Six of these go into each folding-arm drone, 600 a year. The part ends a carbon arm tube and swings with it. Datum: the end face that meets the fixed half, with x outward along the arm.

- Arm tube: 40 mm outside, 37 mm inside, starting at x = 34. Threaded cross dowels in it take M3 screws from both sides.
- Hinge: a 6 mm pin at x = -8, 16.5 mm off the axis, in a slot 12.2 mm wide.
- The fixed half's face is 46.2 mm across.
- A locking sleeve, 46.5 mm in bore, pulls this part inward by a lip at x = 31 with a 43.9 mm bore. Its outer end is at x = 35. Undone, it must slide 33 mm outward.
- A 43 x 2 O-ring between part and sleeve keeps the sleeve from working loose.
- Leads pass in a 17 mm bush on the axis.
- Rotor lift: up to 194 N at x = 637.
- Outdoors, wet.

Everything but the hinge lug is round and must be concentric, so I turn and bore the part from 6061-T6 and mill the lug last. It is hard-anodised, since the sleeve slides on it.

The tube is bonded into a 40.1 mm socket, 70 mm long. The socket's wall is 1.75 mm. Where the tube begins, 194 N x 603 mm = 117 N m gives about 51 MPa.

The outside steps from 46.2 to 43.6 mm at x = 31, and the sleeve's lip pulls on that step. The O-ring's groove lies at x = 22, under the sleeve's plain bore. Four M3 screws hold the dowels at x = 71 and 93. The nearer pair sits just beyond the sleeve's travel, which ends at x = 68.

The lug is 12 mm wide with a 6.2 mm end radius and a 6.03 mm hole, so it turns freely on the pin. A 4 mm web behind the face holds the lead bush.

The part in build123d (millimetres):

```python
"""Fold tongue."""

from collections import namedtuple
from build123d import *

X = Vector(1, 0, 0)
Y = Vector(0, 1, 0)
BOTH = (-1, 1)
CUT = Mode.SUBTRACT
PITCH = {3: 0.5, 4: 0.7, 5: 0.8, 6: 1, 6.35: 25.4 / 36, 10: 1, 14: 1.5, 16: 1.5, 49: 1.5}
CLEAR = {3: 3.4, 4: 4.5, 5: 5.5, 6: 6.6}
Bore = namedtuple("Bore", "at way d depth tapped blind sunk", defaults=(False, False, 0))


def drill(bores):
    """Holes from a table. A blind thread has the tap drill's run-out under it."""
    run_outs = [b._replace(d=b.d - PITCH[b.d], depth=b.depth + 2 * PITCH[b.d]) for b in bores if b.tapped and b.blind]
    countersinks = [Solid.make_cone(b.sunk / 2, 0, b.sunk / 2, Plane(b.at, z_dir=b.way)) for b in bores if b.sunk]
    add([Solid.make_cylinder(b.d / 2, b.depth, Plane(b.at, z_dir=b.way)) for b in [*bores, *run_outs]] + countersinks, mode=CUT)


def turned(profile, axis=Axis.Z, mode=Mode.ADD):
    """A closed profile of (radius, place along the axis), revolved."""
    across = Y if axis == Axis.X else X
    with BuildSketch(Plane((0, 0, 0), across, across.cross(axis.direction))) as half:
        Polygon(*profile, align=None)
    revolve(half.sketch, axis, mode=mode)


TUBE_D = 40
PILOT_R = 23.1
COLLAR_R = 26.5
LEAD_BORE = 17
PIN_D = 6
PIN_BACK = 8
PIN_OFFSET = 16.5
LUG_WIDTH = 12
LUG_R = 6.2
TONGUE_LENGTH, TONGUE_WEB, TONGUE_COLLAR, SOCKET_R, TUBE_SEAT = 104, 4, 31, 21.8, 34
FOLD_RING, FOLD_RING_X = (43, 2), 22
SOCKET_SCREWS = [(x, side) for side in BOTH for x in (71, 93)]
TONGUE_HOLES = [Bore((x, side * SOCKET_R, 0), -side * Y, CLEAR[3], 3) for x, side in SOCKET_SCREWS]
LUG_TIP = -PIN_BACK - LUG_R
LUG_BORE = PIN_D + 0.03
RING_GROOVE = (FOLD_RING[0] / 2, FOLD_RING_X - 1.35, FOLD_RING_X + 1.35)
TONGUE_OUTSIDE = [(SOCKET_R - 0.5, TONGUE_LENGTH), (SOCKET_R, TONGUE_LENGTH - 0.5), (SOCKET_R, TONGUE_COLLAR), (PILOT_R, TONGUE_COLLAR),
                  (PILOT_R, LUG_TIP)]
TONGUE_INSIDE = [(TUBE_D / 2 + 0.45, TONGUE_LENGTH), (TUBE_D / 2 + 0.05, TONGUE_LENGTH - 0.4), (TUBE_D / 2 + 0.05, TUBE_SEAT),
                 (TUBE_D / 2 - 0.6, TUBE_SEAT), (TUBE_D / 2 - 0.6, TONGUE_WEB), (LEAD_BORE / 2, TONGUE_WEB)]


def groove(root, a, b, axis=Axis.Z, depth=4):
    turned([(root, a), (root + depth, a), (root + depth, b), (root, b)], axis, CUT)


with BuildPart() as tongue:
    turned([*TONGUE_OUTSIDE, (LEAD_BORE / 2, LUG_TIP), *reversed(TONGUE_INSIDE)], Axis.X)
    groove(*RING_GROOVE, Axis.X)
    with BuildSketch(Plane.YZ):
        Circle(COLLAR_R + 5)
        with Locations((PIN_OFFSET - LUG_R, 0)):
            Rectangle(PIN_OFFSET, LUG_WIDTH, align=(Align.MIN, Align.CENTER), mode=CUT)
    extrude(amount=LUG_TIP, mode=CUT)
    with BuildSketch():
        with Locations((-PIN_BACK, PIN_OFFSET)):
            Rectangle(PIN_BACK, PILOT_R, align=(Align.MAX, Align.CENTER))
        with Locations((LUG_TIP, PIN_OFFSET - LUG_R)):
            RectangleRounded(PILOT_R, PILOT_R - PIN_OFFSET + LUG_R + 0.1, LUG_R, align=Align.MIN, mode=CUT)
    extrude(amount=LUG_WIDTH, both=True, mode=CUT)
    with Locations((-PIN_BACK, PIN_OFFSET)):
        Hole(LUG_BORE / 2)
    drill(TONGUE_HOLES)

result = tongue.part
```
